The axle carries one wheel of an outdoor robot and is driven by a gearmotor that has its own shaft bearings.

z is outward from the hull's face.
- Gearmotor: front at z = -19.5; 10 h7 shaft to z = 0; 3 mm key tight in it from -17.5 to -1.5, its top 6.2 mm from the axis. Shaft and axle may be 0.09 mm out of line.
- Bearings: two 20 x 47 x 14, at z = -15.5 to -1.5 and 28 to 42. Between them 40 mm diameter is free.
- Lip seal for a 20 mm shaft, z = 44 to 51; grit gets at it.
- Wheel hub: 12 mm bore from z = 52 to 74, with a 0.5 mm chamfer at z = 52, key 4 x 4 x 16, keyway 1.8 deep, held by an M5 bolt on the axis.

Loads: 2600 N at z = 65 in a landing, and 6.4 N m peak torque. 400 a year.

Two shafts with four bearings between them must not be forced into line. The socket is therefore 10.2 H7: at least 0.10 mm free all round, more than the 0.09 mm of offset, and the key alone drives. Its keyway is 3.1 mm wide so that the key can slide and rock. At 6.4 N m the key pushes with about 1160 N, near 80 MPa on its flank, or 90 with the shafts out of line. A relief groove at the socket's end lets the slotting tool run out.

I turn it from 42CrMo4. The 12 mm stub is the weak place: about 200 MPa at its shoulder in a landing, before notch effects. In a sharp corner there a crack could start, so the corner has a 0.4 mm radius, which the hub's chamfer clears. The notch still raises the stress about 2.3 times, to 460 MPa; the steel, quenched and tempered, yields at about 750.

Each bearing is pressed from its own end up to a 26 mm collar, which touches only the inner ring. The seal's track is hardened and ground against grit, and at 19.9 mm lets the outer bearing slip over it. Undercuts beside the collar give the grinding wheel its run-out.

The model, in FreeCAD:

```python
"""Axle."""

import FreeCAD as App
import Part
from FreeCAD import Vector
import math

MOTOR_SHAFT = (10, 22)
MOTOR_KEY = (3, 16)  # DIN 6885
BEARING = (20, 47, 14)  # 6204-2RS, C0 6.6 kN, a sliding fit in its H7 bore
JOURNAL_D = BEARING[0] + 0.01  # k6
BEARING_ZS = (-15.5, 28)  # the outer one takes 1.7 times the wheel's load, 4.4 kN in a landing
TRACK_D = BEARING[0] - 0.1  # h11; the outer bearing slips over it
AXLE_END = -18
COLLAR_D = 26  # each bearing is pressed from its own end up to this collar
COLLAR_ZS = (BEARING_ZS[0] + BEARING[2], BEARING_ZS[1])
UNDERCUT = (19.4, 1.5)  # the grinding wheel's run-out on either side of the collar
SOCKET_PLAY = 0.1  # all round the gearbox's shaft, which runs in its own bearings and drives by the key alone
SOCKET = (MOTOR_SHAFT[0] + 2 * SOCKET_PLAY, 17)  # H7; no wider, since its wall backs the shaft against the key's push at peak torque
SOCKET_PILOT = (SOCKET[0] - 0.2, 22)
SOCKET_KEYWAY = (MOTOR_KEY[0] + 0.1, 6.4)  # width and reach from the axis: the key, tight in the shaft, slides and rocks in it
SOCKET_RELIEF = (13.4, 4)  # the slotting tool and its chips run out into it
STUB_D = 12
STUB_FIT = 0.03
STUB_ZS = (52, 73)
SHOULDER_R = 0.4  # in the corner between stub and shoulder, against cracks; the hub's chamfer clears it
WHEEL_KEY = (4, 16)  # DIN 6885
WHEEL_KEY_Z = 62.5
KEY_DEPTHS = (2.5, 1.8)  # in the axle and in the hub
END_THREAD = (5, 12)
CHAMFER = 0.5
EDGE = 0.3
PITCH = {3: 0.5, 4: 0.7, 5: 0.8, 6: 1}
Z = Vector(0, 0, 1)


def bore(part, point, direction, diameter, depth):
    """The part with a flat-bottomed hole from the point along the direction."""
    return part.cut(Part.makeCylinder(diameter / 2, depth, point, direction))


def tapped(part, point, direction, size, depth):
    """A blind thread with the core hole that runs on under it."""
    part = bore(part, point, direction, size, depth)
    return bore(part, point, direction, size - PITCH[size], depth + 2 * PITCH[size])


TRACK_Z = BEARING_ZS[1] + BEARING[2]
UNDERCUT_ZS = (COLLAR_ZS[0] - UNDERCUT[1], COLLAR_ZS[1])
RELIEF_Z = AXLE_END + SOCKET[1]


def axle_profile():
    """Half a section, (radius, z), to revolve about z."""
    c, collar, journal, track, stub = CHAMFER, COLLAR_D / 2, JOURNAL_D / 2, TRACK_D / 2, (STUB_D - STUB_FIT) / 2
    (z0, z1), (shoulder, end) = COLLAR_ZS, STUB_ZS
    undercut, r = UNDERCUT[0] / 2, SHOULDER_R
    lower = [(0, AXLE_END), (journal - c, AXLE_END), (journal, AXLE_END + 3 * c),
             (journal, UNDERCUT_ZS[0]), (undercut, UNDERCUT_ZS[0]), (undercut, z0),
             (collar - EDGE, z0), (collar, z0 + EDGE), (collar, z1 - EDGE), (collar - EDGE, z1),
             (undercut, z1), (undercut, z1 + UNDERCUT[1]), (journal, z1 + UNDERCUT[1]),
             (journal, TRACK_Z), (track, TRACK_Z + c), (track, shoulder - 2 * c), (track - c, shoulder),
             (stub + r, shoulder)]
    upper = [(stub, shoulder + r), (stub, end - c), (stub - c, end), (0, end), (0, AXLE_END)]
    lower = [Vector(x, 0, z) for x, z in lower]
    upper = [Vector(x, 0, z) for x, z in upper]
    # where the stub meets its shoulder
    middle = Vector(stub + r - r * math.sqrt(0.5), 0, shoulder + r - r * math.sqrt(0.5))
    corner = Part.Arc(lower[-1], middle, upper[0]).toShape()
    edges = Part.makePolygon(lower).Edges + [corner] + Part.makePolygon(upper).Edges
    return Part.Face(Part.Wire(edges))


def wheel_keyway():
    """The round-ended slot for the wheel's key, cut in from the side of the stub."""
    x, r = STUB_D / 2, WHEEL_KEY[0] / 2
    z0 = WHEEL_KEY_Z - WHEEL_KEY[1] / 2 + r
    z1 = WHEEL_KEY_Z + WHEEL_KEY[1] / 2 - r
    a, b, c, d = Vector(x, -r, z0), Vector(x, r, z0), Vector(x, r, z1), Vector(x, -r, z1)
    slot = Part.Wire([
        Part.Arc(a, Vector(x, 0, z0 - r), b).toShape(),
        Part.LineSegment(b, c).toShape(),
        Part.Arc(c, Vector(x, 0, z1 + r), d).toShape(),
        Part.LineSegment(d, a).toShape(),
    ])
    return Part.Face(slot).extrude(Vector(-KEY_DEPTHS[0], 0, 0))


axle = axle_profile().revolve(Vector(0, 0, 0), Z, 360)
for hole in (SOCKET_PILOT, SOCKET):
    axle = bore(axle, Vector(0, 0, AXLE_END), Z, *hole)
axle = bore(axle, Vector(0, 0, RELIEF_Z), Z, *SOCKET_RELIEF)
end_edges = [e for e in axle.Edges if abs(e.CenterOfMass.z - AXLE_END) < 1e-4]
axle = axle.makeChamfer(CHAMFER, [min(end_edges, key=lambda e: e.Length)])
axle = axle.cut(Part.makeBox(SOCKET_KEYWAY[1], SOCKET_KEYWAY[0], SOCKET[1], Vector(0, -SOCKET_KEYWAY[0] / 2, AXLE_END)))
axle = axle.cut(wheel_keyway())
axle = tapped(axle, Vector(0, 0, STUB_ZS[1]), -Z, *END_THREAD)

result = axle
Part.show(result)
```
